- Job: 114 of these, stacked 39.9 mm long, carry the magnets of a servo motor's rotor and close their field.
- Shaft: seat 19.04 ±0.0065 across, with a groove 3 mm wide whose floor is 8.3 mm from the axis. The stack is pressed on and must never be loose.
- Magnets: ten, flat underneath, 8.1 wide and 2.6 thick at the crown, 5.9 g each, glued on. About 1.1 T leaves each face.
- The crowns must run at 16.0 mm radius, under 0.15 mm of tape, in a 33 mm stator bore.
- Peak torque 3.8 N m; top speed 6000 rpm.
- Quantity: 3.42 million a year.

The magnets' height is given and their crowns must run at 16.0 mm, so their seats lie 13.4 mm from the axis. Bore, tab and all ten seats are cut in one stroke of a compound die; cut in separate strokes, the seats could run out and eat into the small air gap.

Each seat is 8.2 wide, which leaves 0.05 mm of glue on either side of the magnet. Between the seats stand small ribs, about 0.5 mm wide at the root, that space the magnets.

Behind the magnets 3.9 mm of steel remains. It carries half a magnet's flux, 1.1 x 8.1 / 2 / 3.9 = 1.1 T, well below saturation. M270-35A also suits the stator, so one steel serves both.

The bore is held to 19 +0.03/-0.025, which makes it between nearly 0.004 and 0.07 mm tight. A 2.9 mm tab in the shaft's groove lines up the sheets. Alone it would carry 3.8 N m at about 11 MPa.

The part in build123d (millimetres):

```python
"""Rotor lamination."""

from build123d import *

LAYER_T = 0.35
CORE_SEAT_D = 19
KEY_W = 3
TAB_DEPTH = 1.2
POLES, ROTOR_CORE_R, MAGNET_SEAT_R = 10, 14.6, 13.4
MAGNET_W = 8.1
MAGNET_T = 2.6
BOND = 0.05

with BuildPart() as lamination:
    with BuildSketch():
        Circle(ROTOR_CORE_R)
        with PolarLocations(MAGNET_SEAT_R, POLES, 90):
            Rectangle(MAGNET_T, MAGNET_W + 2 * BOND, align=(Align.MIN, Align.CENTER), mode=Mode.SUBTRACT)
        Circle(CORE_SEAT_D / 2, mode=Mode.SUBTRACT)
        with Locations((0, CORE_SEAT_D / 2 - TAB_DEPTH + 0.1)):
            Rectangle(KEY_W - 0.1, 2, align=(Align.CENTER, Align.MIN))
    extrude(amount=LAYER_T)

result = lamination.part
```
